At the end of a small robot arm, this disc is the face on which tools are mounted. Angles count round the arm's last axis.

- Tool side to ISO 9409-1-50-4-M6: four M6 threads on a 50 mm circle at 45°, 135°, 225° and 315°, a 31.5 mm pilot bore and a hole for a 6 mm dowel at 90°.
- Arm side: a seat 63 mm in diameter and 2 deep. On the same 50 mm circle it has M3 threads at 20°, 160° and 270°, and a 3 mm dowel at 200° that stands 4 mm proud.
- A gripper's four thin wires and its 7 mm plug pass through the middle.
- Load: 2 kg held 46 mm out, and up to 19 N m of twist.
- Nothing may stand above the tool face. 120 a year.

Everything is round and has to be concentric, so I turn it from 6061-T6 bar, then drill, tap and ream. It is 8 mm thick: that gives M6 eight turns in aluminium, and leaves 6 mm above the seat.

The outside is 62.97 mm, a close slip fit in the seat. The 31.5 mm pilot is 6 mm deep, and the 2 mm web behind it has a 12 mm hole, which lets the plug through.

The M3 screws share the circle with the tool's threads. Their counterbores are 6.2 mm wide and 5 deep, so the heads lie 2 mm under the face with 3 mm of metal beneath them. Between counterbore and M6 thread 4.7 mm remain.

Twist goes through the 3 mm dowel if the screws slip: 19 N m / 25 mm = 760 N, or 760 / (3 x 4) = 63 MPa on the hole's wall, which the alloy bears easily. The tool's dowel hole is 6.02 mm, so tools go on by hand; that is 0.008 mm over the standard's H7.

The part in CadQuery (millimetres):

```python
"""Tool flange."""

import math
import cadquery as cq

CLEAR = {2: 2.4, 2.5: 2.9, 3: 3.4, 4: 4.5, 5: 5.5, 6: 6.6, 10: 10.5, 12: 13}
PIN_HOLE = 6.02
FLANGE = 63
FLANGE_CIRCLE = 50
FLANGE_PILOT = 31.5
FLANGE_THICK = 8
FLANGE_RECESS = 6


def polar(diameter, angle):
    return diameter / 2 * math.cos(math.radians(angle)), diameter / 2 * math.sin(math.radians(angle))


DOWEL = 3
FIT = 0.03
EDGE = 0.5

outer = (FLANGE - FIT) / 2
pilot = FLANGE_PILOT / 2
bore = 12 / 2

flange = (
    cq.Workplane("XZ")
    .polyline([
        (pilot, -EDGE),
        (pilot + EDGE, 0),
        (outer - EDGE, 0),
        (outer, -EDGE),
        (outer, -FLANGE_THICK + EDGE),
        (outer - EDGE, -FLANGE_THICK),
        (bore + EDGE, -FLANGE_THICK),
        (bore, -FLANGE_THICK + EDGE),
        (bore, -FLANGE_RECESS),
        (pilot, -FLANGE_RECESS),
    ])
    .close()
    .revolve(360, (0, 0, 0), (0, 1, 0))
)

# tool screws, tool pin, flange dowel, flange screws
flange = (
    flange.copyWorkplane(cq.Workplane("XY"))
    .polarArray(FLANGE_CIRCLE / 2, 45, 360, 4)
    .hole(6)
    .pushPoints([polar(FLANGE_CIRCLE, 90)])
    .hole(PIN_HOLE)
    .pushPoints([polar(FLANGE_CIRCLE, 200)])
    .hole(DOWEL + FIT)
    .pushPoints([polar(FLANGE_CIRCLE, angle) for angle in (20, 160, 270)])
    .cboreHole(CLEAR[3], 6.2, 5)
)

result = flange
```
